This plate tops each of five posts under an isolated stone and carries an air spring; 150 are needed a year. From the spring's axis on the plate's top, with y pointing inboard, the post below is 200 x 150 mm or 150 mm square; the spring's 300 mm square base has M8 screws at (±135, ±135), must return to the same place after service, and closes a tank that hangs through the plate by a flange 150 mm across and 10 thick on a 129 mm tube; an air fitting 14 mm across passes at (0, 92); two stop liners, 61.8 mm across with 76 mm rims, sit at (±75, 185) with the rims bearing 21 mm below the top; and on three of the five a height valve hangs against the inboard edge, at y 230, on M5 screws at x ±18, 11.5 mm down. The spring presses down with 10.3 kN, and each stop can push up with 6.9 kN.

The stops decide the thickness. Together they lift with 13.7 kN, 110 mm outside the post; over the narrower post's 150 mm, 23 mm of S235 sees about 114 MPa, half its yield.

The blank is laser cut from 25 mm plate, welded to its post and then faced to 23, together with its four fellows, so that all springs stand in one plane. It measures 350 x 405 mm, which leaves 25 mm round three sides of the spring's base. M6 threads there take screws whose 10 mm heads stand 0.5 mm off the base's edges and locate it.

A seat 151 mm across and 10 deep sinks the tank's flange flush; the 136 mm hole below leaves a ledge 7.5 mm wide. The liners get 62 mm holes. Under them, spot faces 80 mm across are cut to 21 mm from the faced top, so weld distortion doesn't shift the stops.

CAD program (CadQuery, mm):

```python
"""Cap."""

import cadquery as cq

BLIND_THREAD = 14
PLATE_T = 23
CAP = 350
CAP_L = 405
CAP_BACK = CAP_L - CAP / 2
SPRING_PLATE = 300
SPRING_PLATE_R = 5
PORT_AT, PORT_PASS_D, STOPS_AT, STOP_PASS_D = (0, 92), 20, [(-75, 185), (75, 185)], 62
LINER_SEAT_D, LINER_SEAT = 80, 21  # spot face under the cap, and its distance from the cap's faced top
TANK_PASS_D = 136
FLANGE_T = 10
FLANGE_SEAT_D = 151
SPRING_SCREWS = [(x, y) for x in (-135, 135) for y in (-135, 135)]
LOCATORS = [(SPRING_PLATE / 2 + 5.5, -108), (133, -SPRING_PLATE / 2 - 5.5)]
VALVE_SCREW_X = 18
ARRIS = 2
SIDES = (-1, 1)

LOCATOR_TAPS = [(i * x, y) for i in SIDES for x, y in LOCATORS]
VALVE_TAPS = [(i * VALVE_SCREW_X, 0) for i in SIDES]

outline = (
    cq.Workplane("XY")
    .moveTo(0, (CAP_L - CAP) / 2)
    .rect(CAP, CAP_L)
    .extrude(-PLATE_T)
    .edges("|Z")
    .fillet(SPRING_PLATE_R)
)
liner_seats = (
    cq.Workplane("XY", origin=(0, 0, -PLATE_T))
    .pushPoints(STOPS_AT)
    .circle(LINER_SEAT_D / 2)
    .extrude(PLATE_T - LINER_SEAT)
)
valve_holes = (
    cq.Workplane("XZ", origin=(0, CAP_BACK, -PLATE_T / 2))
    .pushPoints(VALVE_TAPS)
    .circle(5 / 2)
    .extrude(BLIND_THREAD)
)

cap = (
    cq.Workplane("XY")
    .moveTo(0, (CAP_L - CAP) / 2)
    .rect(CAP, CAP_L)
    .extrude(-PLATE_T)
    .faces(">Z")
    .edges()
    .chamfer(ARRIS)
    .intersect(outline)
    .pushPoints(SPRING_SCREWS)
    .hole(8)
    .pushPoints(LOCATOR_TAPS)
    .hole(6, BLIND_THREAD)
    .pushPoints([PORT_AT])
    .hole(PORT_PASS_D)
    .pushPoints(STOPS_AT)
    .hole(STOP_PASS_D)
    .cut(liner_seats)
    .pushPoints([(0, 0)])
    .cboreHole(TANK_PASS_D, FLANGE_SEAT_D, FLANGE_T)
    .cut(valve_holes)
)

result = cap
```
